Each bath tank on our plating bench must run empty through an outlet in its front wall. Your part is the tank's bottom.

Datum is the front wall's inner face. That wall is upright, 500 mm wide, and covers the bottom's front edge. The outlet has a 16 mm bore, whose lowest point is to be level with the bottom's upper surface at the front. The back wall's outer face is 310 mm behind the datum, and the end walls' outer faces are 500 mm apart. These three walls are 10 mm thick and stand on the bottom. Below lie three runners, 40 mm wide and 220 mm between centres, whose tops rise 2° to the rear. All are of PP.

The bath is copper sulphate in sulphuric acid, 1.2 kg/l, at 20 to 70 °C. Filled to the lid it is 290 mm deep, which presses with 3.4 kPa. No leak is allowed. Please plan for 24 a year.

To drain fully, the bottom has to fall toward the outlet. A flat plate laid on the sloping runners does that without any shaping: over the 300 mm inside the tank, 2° gives a fall of 10 mm.

It is PP sheet, 10 mm thick, cut on the panel saw and hot-gas welded to the walls and runners. PP resists the warm acid, and being the same plastic as its neighbours it fuses with them.

- **Thickness.** Between two runners 180 mm is unsupported. Treated as a simple beam, a strip 1 mm wide sees 0.0034 x 180² / 8 = 14 N mm, or 0.8 MPa. That is low enough for PP that stays hot for years.
- **Size.** 500 x 310 mm puts the sheet under the full thickness of the end and back walls, with its edges in line with their outer faces.
- **Front edge.** It is bevelled by 2°, so it stands upright once the plate is tilted and closes on the front wall without a wedge-shaped gap.

The part in build123d (millimetres):

```python
"""Tank floor. Falls toward the outlet in the front wall."""

from math import radians, tan
from build123d import *

TANK_W = 500
TANK_L = 320
TANK_T = 10
TANK_FALL = 2


def strip(length, *section):
    """One section (y, z), centred along x."""
    with BuildSketch(Plane.YZ) as face:
        Polygon(*section, align=None)
    extrude(face.sketch, length / 2, both=True)


lean, length = TANK_T * tan(radians(TANK_FALL)), TANK_L - TANK_T
with BuildPart() as floor:
    strip(TANK_W, (0, 0), (length, 0), (length, TANK_T), (lean, TANK_T))

result = floor.part
```
